Two of these go with each of 300,000 cabinet locks a year, and each must enter either way up and survive a hard turn of 1.5 N m by hand. Distances run from the step in the lock where the key stops: in front is a mouth 2.3 × 8.8 mm and about 1.2 deep, behind it a keyway 6.6 × 2.3 that narrows to about 6.45 × 2.2 at 7.7, and from there on two ribs, one a side and point-symmetric, 0.6 mm wide, stand 0.65 mm from the mid-plane with their inner sides 0.55 off the axis. Five 1.2 mm wafers at 2.7, 5.2, 7.7, 10.2 and 12.7, sprung from above and below in turn, need edges 2.45, 2.45, 3.15, 1.75 and 3.15 mm from the axis; a sixth plate, starting at 15.0, has a ledge 2.05 off the axis that must not be touched.

Both edges carry the same code, because the wafers press from both sides and the key may be turned over. Code and outline are punched from 2 mm half-hard brass. One cutter then mills grooves and tip bevels, and the key is nickel plated.

At the deepest cut only 3.5 mm of height is left, which 1.5 N m would load to over 450 MPa in shear. An 8.6 mm neck therefore enters the mouth and takes the torque at 1,500 / (0.28 × 8.6 × 2²) ≈ 156 MPa. Its shoulders set the depth.

Cuts have 1.5 mm flats for the 1.2 mm wafers and 45° flanks that lift them. The tip slopes at 40° a side; at the sixth plate it is 1.87 mm high from the axis, 0.18 short of the ledge.

The two grooves, 1 × 0.5 mm, leave a 0.9 mm web that runs between the ribs with 0.1 mm of play a side and guides the blade. The bow is 20 mm wide, with a 4.5 mm eye.

The part in OpenSCAD (millimetres):

```openscad
// Key. The blade points along +x from its shoulders; both edges carry the code, so it enters either way up.

$fn = 96;
eps = 0.01;

LEAD_IN = 0.3;
KEY_STOP_Z = 0.3;
WARD_W = 0.6;
WARD_Y = 0.85;
CODE = [2, 2, 1, 3, 1];
CUT_STEP = 0.7;
FIRST_WAFER_Z = 3;
WAFER_PITCH = 2.5;
WAFER_Z = [for (i = [0 : len(CODE) - 1]) FIRST_WAFER_Z + i * WAFER_PITCH];
KEY_T = 2;
BLADE_L = 17.2;
BLADE_H = 6.3;
TIP_H = 0.05;
TIP_ANGLE = 40;
BEVEL_L = 0.55;
BEVEL_ANGLE = 35;
KEY_NECK_H = 8.6;
KEY_NECK_R = 1.5;
BOW_W = 20;
BOW_R = 7;
BOW_X = -13;
EYE_D = 4.5;
EYE_X = -17.5;
KEY_GROOVE_W = 1;
KEY_GROOVE_DEPTH = 0.5;
KEY_GROOVE_X = 7.5;
KEY_GROOVE_R = 5;
WARD_PLAY = 0.1;
KEY_WEB_Y = WARD_Y - WARD_W / 2 - WARD_PLAY;  // both edges are cut, so the wards guide the blade by the web between its grooves
KEY_GROOVE_Y = KEY_WEB_Y + KEY_GROOVE_W / 2;
CUT_FLAT = 1.5;
CUT_FLANK = 45;
CUT_H = 1.5;
function cut_y(depth) = BLADE_H / 2 - (depth - 1) * CUT_STEP;  // depth 1 is the uncut edge
KEY_CUTS = [for (i = [0 : len(CODE) - 1]) if (CODE[i] > 1) [WAFER_Z[i] - KEY_STOP_Z, cut_y(CODE[i])]];

cut = true;

// The notches of one edge.
module key_code() {
    top = CUT_FLAT / 2 + CUT_H;
    flat = top - CUT_H / tan(CUT_FLANK);
    linear_extrude(2 * KEY_T, center = true)
        for (p = KEY_CUTS)
            translate(p)
                polygon([[-flat, 0], [flat, 0], [top, CUT_H], [-top, CUT_H]]);
}

module blade() {
    taper = BLADE_L - (BLADE_H - TIP_H) / 2 / tan(TIP_ANGLE);
    polygon([
        [-eps, -BLADE_H / 2], [taper, -BLADE_H / 2], [BLADE_L, -TIP_H / 2],
        [BLADE_L, TIP_H / 2], [taper, BLADE_H / 2], [-eps, BLADE_H / 2]
    ]);
}

module neck() {
    translate([BOW_X / 2, 0])
        offset(r = LEAD_IN) offset(delta = -LEAD_IN)
            square([-BOW_X, KEY_NECK_H], center = true);
}

module bow() {
    translate([BOW_X, 0])
        offset(r = BOW_R) offset(delta = -BOW_R)
            square(BOW_W, center = true);
}

module blank() {
    linear_extrude(KEY_T, center = true)
        difference() {
            union() {
                offset(r = -KEY_NECK_R) offset(delta = KEY_NECK_R) {
                    bow();
                    neck();
                }
                blade();
            }
            translate([EYE_X, 0]) circle(d = EYE_D);
        }
}

// The groove that runs on a ward, running out with the cutter's radius
module groove() {
    translate([0, -KEY_GROOVE_Y, KEY_T / 2 - KEY_GROOVE_DEPTH + KEY_GROOVE_R])
        rotate([90, 0, 0])
            linear_extrude(KEY_GROOVE_W, center = true)
                hull()
                    for (x = [KEY_GROOVE_X, BLADE_L + KEY_GROOVE_R])
                        translate([x, 0]) circle(r = KEY_GROOVE_R);
}

// The point is bevelled, so that it slides past the edges of the wafer slots
module bevel() {
    translate([BLADE_L - BEVEL_L, 0, KEY_T / 2])
        rotate([90, 0, 0])
            linear_extrude(2 * BLADE_H, center = true)
                rotate(-BEVEL_ANGLE) square(KEY_T);
}

difference() {
    blank();
    if (cut)
        for (side = [0, 180])
            rotate([side, 0, 0]) {
                key_code();
                groove();
                bevel();
            }
}
```
